This arm carries a sun tracker's panel and the servo that tilts it. Origin on the tilt axis, Y along it, Z toward the panel. The servo's case is 23 x 12.2 x 23 mm, its bottom at Y 13.2, shaft on the axis toward -Y and 5.5 mm off the case's middle, which lies toward the panel; its lead leaves the other end. Its 32 mm flange spans Y -5.3 to -7.7, with holes 27.8 mm apart for two 2 mm tapping screws: the one nearer the panel enters the arm from -Y, the other enters the cap from +Y. The cap closes the -Y side on two M2 screws with 6 mm spacers, starting at Y -6.3, at X/Z -11/5.5 and 11/21.

An M3 pivot screw enters from +Y. The post's head starts at Y 20.9; below the axis the post reaches in to Y 9, and a saddle of 10.8 mm radius clears the arm. The post, 10.5 mm wide, must stop it at 74° forward and 46° back against 1.23 N m.

The panel frame's back is at Z 44.5, with M3 holes 35 x 18 mm apart and a 29 x 12 mm opening between ribs. A spring pin at Z 39 pulls 5.5 N on the +Y side. Leads are tied there too. 200 a year, up to 50 °C.

The servo slides in from the cap's side until its flange seats, with 0.2 mm a side round the case and 0.3 mm behind it. A slot open to the pocket's mouth lets its lead slide in with it.

PETG stands the 50 °C. Printed on its +Y side, the layers run along the arm and through the stop lugs, where the load is. Each lug reaches 16 mm from the axis and meets the post's flank at about 12.7 mm, so the knock gives 1,230 / 12.7 = 97 N. At the root, 6.9 x 4 mm and 6.8 mm from the load, that is about 21 MPa; it wants a test. PETG yields at some 50 MPa when cool but at only about 35 MPa at 50 °C, and a root of 5.1 x 4 mm would bear about 38 MPa, 3 MPa over when hot. So each lug widens from 3.2 mm at its tip to 9 mm abreast of the axis.

The +Y wall is 4 mm thick, to hold the pivot's insert. Beyond the servo the arm is a hollow box, and a cable tie goes round its 2 mm wall. A 44 x 35 mm foot takes the frame's screws, and a pilot 1.2 mm high centres it between the ribs. A boss carries the spring pin.

The part in build123d (millimetres):

```python
"""Cradle."""

import math
from build123d import *

TILT = 56
TILT_RANGE = (-102, 18)  # counted from TILT: the stop lugs meet the post at 46 degrees back and 74 forward
PLAY = 0.2  # a side, round bought parts in printed pockets
LEAD_IN = 0.4
INSERTS = {"M2": (2, 3), "M2.5": (2.5, 4), "M3": (3, 4)}  # thread, length; the hole is 1 larger than the thread
CLEAR = {2: 2.4, 2.5: 2.8, 3: 3.4}
PILOT = 1.7  # 0.85 d, for 2 mm tapping screws in PETG
SERVO_L, SERVO_W, SERVO_H = 23, 12.2, 23
SERVO_OFFSET = 5.5  # shaft to the middle of the case
FLANGE_L = 32
FLANGE_Z = 18.5
FLANGE_T = 2.4
FLANGE_PITCH = 27.8
SHAFT_TIP = 32.5
SERVO_BACK = SERVO_L / 2 - SERVO_OFFSET  # shaft to the short end
FLANGE_HOLES = [SERVO_OFFSET + side * FLANGE_PITCH / 2 for side in (-1, 1)]
HORN_WEB = 1
HORN_FACE = SHAFT_TIP + HORN_WEB  # over the servo's bottom
POST_OUT = 19.9
FAR_W = 10.5
HORN_PROUD = 0.4
TILT_SERVO_Y = HORN_FACE - POST_OUT - HORN_PROUD
CRADLE_WALL, POCKET_FLOOR = 1.6, TILT_SERVO_Y + 0.3
CRADLE_FAR = POCKET_FLOOR + INSERTS["M3"][1]
CRADLE_NEAR = TILT_SERVO_Y - FLANGE_Z - FLANGE_T
CRADLE_W = SERVO_W + 2 * (PLAY + CRADLE_WALL)
CRADLE_BACK = SERVO_BACK + PLAY + CRADLE_WALL
CRADLE_EDGE, CAP_END = 2.4, 25
CAP_T = 6.6
CAP_FACE = CRADLE_NEAR - CAP_T
FOOT_L, FOOT_T, FOOT_HOLES, FOOT_BLEND, FOOT_CORNER, FOOT_PILOT = 44, 3, (35, 18), 4, 2, 1.2
FLANGE_PILOT_L = 8
LUG_D, LUG_H, LUG_T, LUGS = 6, 5.6, 2, [(-11, 5.5), (11, 21)]
SPACER_L = 6
LUG_Y = CAP_FACE + LUG_T + SPACER_L
LEAD_SLOT = 4.6  # open from the pocket's mouth to the far face: the servo's lead and the rear flange screw pass along it
STOP_REACH, STOP_TIP, STOP_ROOT = 16, 3.2, 9  # lugs that land on the flanks of the far post; the root is sized for PETG at 50 C
TIE_SLOT = (3.2, 1.6)
TIE_Z = 28
TIE_WALL = 2
SPRING_ARM = 39
SPRING_BOSS_D = 8.4
FRAME_BACK = 44.5
RIB_W = 6
LOW, HIGH = (Align.CENTER, Align.CENTER, Align.MIN), (Align.CENTER, Align.CENTER, Align.MAX)


def insert_r(size):
    return (INSERTS[size][0] + 1) / 2


def across(y):
    """A sketch plane square to the tilt axis at y; it shows X and Z, and faces the near side."""
    return Plane.XZ.offset(-y)


def cradle_outline(end):
    with BuildSketch() as outline:
        with Locations((0, (end - CRADLE_BACK) / 2)):
            Rectangle(CRADLE_W, end + CRADLE_BACK)
        fillet(outline.vertices().group_by(Axis.Y)[0], CRADLE_EDGE)
    return outline.sketch


def lug_outline():
    with BuildSketch() as lugs:
        for x, z in LUGS:
            with Locations((x - math.copysign(LUG_D / 3, x), z)):
                SlotCenterToCenter(LUG_D * 2 / 3, LUG_D)
    return lugs.sketch


foot, seat = FRAME_BACK - FOOT_T, TILT_SERVO_Y - FLANGE_Z
with BuildPart() as lugs:
    with BuildSketch(across(LUG_Y)):
        add(lug_outline())
    extrude(amount=-2 * LUG_H)
    with BuildSketch():
        reach = LUGS[1][0] + LUG_D / 2
        Polygon((-reach, LUG_Y), (reach, LUG_Y), (reach, LUG_Y + LUG_H - 1), (0, LUG_Y + LUG_H - 1 + reach), (-reach, LUG_Y + LUG_H - 1), align=None)
    extrude(amount=foot, mode=Mode.INTERSECT)
with BuildPart() as cradle:
    with BuildSketch(across(CRADLE_FAR)) as side:
        add(cradle_outline(foot))
        with Locations((0, foot + FOOT_T / 2)):
            Rectangle(FOOT_L, FOOT_T)
        fillet([v for v in side.vertices() if abs(v.Y - foot) < 0.01 and abs(v.X) < CRADLE_W], FOOT_BLEND)
    extrude(amount=CRADLE_FAR - CRADLE_NEAR)
    with Locations((0, 0, foot)):  # foot for the frame
        Box(FOOT_L, 2 * CRADLE_FAR, FOOT_T, align=LOW)
    chamfer(cradle.edges().filter_by(Axis.Z).group_by(Axis.X)[0] + cradle.edges().filter_by(Axis.Z).group_by(Axis.X)[-1], FOOT_CORNER)
    with BuildSketch(Plane.XY.offset(FRAME_BACK)) as pilot:  # it centres between the frame's ribs
        Rectangle(*(pitch - RIB_W - 2 * PLAY for pitch in FOOT_HOLES))
        chamfer(pilot.vertices(), FOOT_CORNER)
    extrude(amount=FOOT_PILOT, taper=45)
    add(lugs.part)  # for the cap, running out into the wall at 45 degrees
    with BuildSketch(across(CRADLE_FAR)):  # stop lugs, each drawn as it lies against the far post at its end of the range
        for side, end in zip((-1, 1), TILT_RANGE):
            corners = [(side * (FAR_W / 2 + x), z) for x, z in ((0, 0), (0, -STOP_REACH), (STOP_TIP, -STOP_REACH), (STOP_ROOT, 0))]
            Polygon(*corners[::side], align=None, rotation=TILT + end)
    extrude(amount=INSERTS["M3"][1])
    # servo pocket, flange seat and the slot for its lead
    with Locations(across(POCKET_FLOOR)), Locations((0, SERVO_OFFSET)):
        Box(SERVO_W + 2 * PLAY, SERVO_L + 2 * PLAY, SERVO_H, align=LOW, mode=Mode.SUBTRACT)
    with Locations(across(seat)), Locations((0, SERVO_OFFSET)):
        Box(SERVO_W + 2 * PLAY, FLANGE_L + 4 * PLAY, FLANGE_T, align=LOW, mode=Mode.SUBTRACT)
    chamfer([e for e in cradle.edges().filter_by(Axis.Z).filter_by_position(Axis.Y, CRADLE_NEAR - 0.01, CRADLE_NEAR + 0.01) if abs(e.center().X) < SERVO_W / 2 + 2 * PLAY], LEAD_IN)
    with Locations((0, 0, -SERVO_BACK - PLAY)):
        Box(LEAD_SLOT, 2 * CRADLE_FAR, CRADLE_WALL, align=HIGH, mode=Mode.SUBTRACT)
    with Locations(across(seat)), Locations((0, FLANGE_HOLES[1])):
        Cylinder(PILOT / 2, FLANGE_PILOT_L, align=HIGH, mode=Mode.SUBTRACT)
    with BuildSketch(across(LUG_Y)):
        with Locations(*LUGS):
            Circle(insert_r("M2"))
    extrude(amount=1 - LUG_H, mode=Mode.SUBTRACT)
    with Locations(across(CRADLE_FAR)):  # insert of the idle pivot
        Cylinder(insert_r("M3"), INSERTS["M3"][1], align=LOW, mode=Mode.SUBTRACT)
    # the arm is a hollow box; a tie goes round its far wall and clamps the leads on it
    with BuildSketch(across(CRADLE_FAR - TIE_WALL)):
        with Locations((0, (CAP_END + foot) / 2)):
            RectangleRounded(SERVO_W, foot - CAP_END, 2)
    extrude(amount=CRADLE_FAR - CRADLE_NEAR, mode=Mode.SUBTRACT)
    with Locations(across(CRADLE_FAR)), Locations((0, SPRING_ARM)):  # boss and insert of the spring's pin
        Cylinder(SPRING_BOSS_D / 2, INSERTS["M3"][1] + 1, align=LOW)
        Cylinder(insert_r("M3"), INSERTS["M3"][1] + 1, align=LOW, mode=Mode.SUBTRACT)
    with Locations((0, CRADLE_FAR - TIE_WALL - TIE_SLOT[1] / 2, TIE_Z)):
        Box(CRADLE_W, TIE_SLOT[1], TIE_SLOT[0], mode=Mode.SUBTRACT)
    with Locations((0, 0, FRAME_BACK)), GridLocations(*FOOT_HOLES, 2, 2):
        Hole(CLEAR[3] / 2, FOOT_T)

result = cradle.part
```
